The head of a hand-held 12-channel pipette is opened to regrease its seals. On each face this piece hides two of the screws and leaves a surface that wipes clean.

- It lies flush in a recess 102.8 × 7.5 mm and 1 mm deep; the datum is the recess's centre. The ends taper at 37° a side to a 2.45 mm radius, with 8.25 mm radii where the taper starts.
- Screw heads, 4.2 mm across, stand at x = ±45 mm, just under the recess floor.
- The floor is 1.5 mm thick and has through holes of 2.3 mm at x = −38, 0 and 38 mm. Behind it 1 mm is free.
- The user prises it off with a blade and puts it back by hand, without glue.
- It must stay on in steam at 121 °C and under wiping with 70% ethanol.
- 10,000 are needed a year.

The piece must hold without glue and still come off many times, so it has three pegs that press into the holes in the recess floor. They are hexagons, 2.56 mm across the corners at the root, in 2.3 mm holes. Only the corners are crushed. The flats, 2.22 mm apart, stay clear, so a thumb can push the piece home. A 1.5° taper alone would bring the corners down to 2.44 mm at the end. That is still 0.14 mm over the hole, so the pegs would stand on the holes' rims and have to be forced in from the start. The last 0.5 mm of each peg therefore tapers from 2.47 to 2.1 mm across the corners; that part lies beyond the floor and costs no grip. At 2 mm long they pass right through the 1.5 mm floor and use its full grip.

The plate is 1 mm thick, so it ends flush. It is 0.25 mm smaller than the recess all round, and a 0.3 mm chamfer opens that gap to 0.55 mm at the surface, where a blade can start. It can't get under the plate there, though: below the chamfer the gap is only 0.25 mm, and the square back edge lies on the recess floor. So one end is cut off square at x = 49 mm and its back edge bevelled, 0.5 mm high and 1 mm long. The blade then has 2.4 mm of open recess to enter by, and the screw head, which ends at x = 47.1 mm, stays covered. The price is a pocket 1 mm deep at that end, which a cloth passes over: there the surface doesn't wipe clean, and the pocket and the bevel must be cleaned with a swab.

It is injection moulded in PPSU, which bears repeated steam at 121 °C and ethanol. Plate and pegs come out of the mould in one piece.

CAD program (FreeCAD, mm):

```python
"""Label. It covers the floor screws and is prised off to open the head."""

import math

import FreeCAD as App
import Part
from FreeCAD import Vector

LABEL_T = 1
LABEL_CORNERS = [(s * x, s * y, r) for s in (1, -1) for x, y, r in ((48, -3.5, 8), (52.6, 0, 2.2), (48, 3.5, 8))]  # x, y, radius
LABEL_PEGS, PEG_HOLE = (-38, 0, 38), 2.3
PEG_L, PEG_TAPER = 2, 1.5
LEAD_L, LEAD_D = 0.5, 2.1  # the pegs' ends, which enter the holes freely
END_X, BEVEL_L, BEVEL_H = 49, 1, 0.5  # the end where the blade goes in


def hexagon(x, z, radius):
    points = [Vector(x + radius * math.cos(math.radians(a)), radius * math.sin(math.radians(a)), z) for a in range(0, 360, 60)]
    return Part.makePolygon(points + points[:1])


corners = [Vector(x, y, 0) for x, y, radius in LABEL_CORNERS]
label = Part.Face(Part.makePolygon(corners + corners[:1])).extrude(Vector(0, 0, LABEL_T))
for x, y, radius in LABEL_CORNERS:
    middle = Vector(x, y, LABEL_T / 2)
    label = label.makeFillet(radius, [e for e in label.Edges if e.CenterOfMass.distanceToPoint(middle) < 0.01])
top = max(label.Faces, key=lambda f: f.CenterOfMass.z)
label = label.makeChamfer(0.3, top.Edges)

# one end is cut off square and bevelled behind, so that a blade gets under it
profile = [Vector(x, -5, z) for x, z in ((END_X - 2 * BEVEL_L, -BEVEL_H), (END_X, BEVEL_H), (END_X, 2 * LABEL_T), (60, 2 * LABEL_T), (60, -BEVEL_H))]
label = label.cut(Part.Face(Part.makePolygon(profile + profile[:1])).extrude(Vector(0, 10, 0)))

# the pegs' corners are crushed in the round holes
peg_r = PEG_HOLE / 2 + 0.13
grip_end_r = peg_r - (PEG_L - LEAD_L) * math.tan(math.radians(PEG_TAPER)) / math.cos(math.radians(30))
pegs = [Part.makeLoft([hexagon(x, -PEG_L, LEAD_D / 2), hexagon(x, LEAD_L - PEG_L, grip_end_r), hexagon(x, 0, peg_r)], True, True) for x in LABEL_PEGS]

result = label.multiFuse(pegs).removeSplitter()
Part.show(result)
```
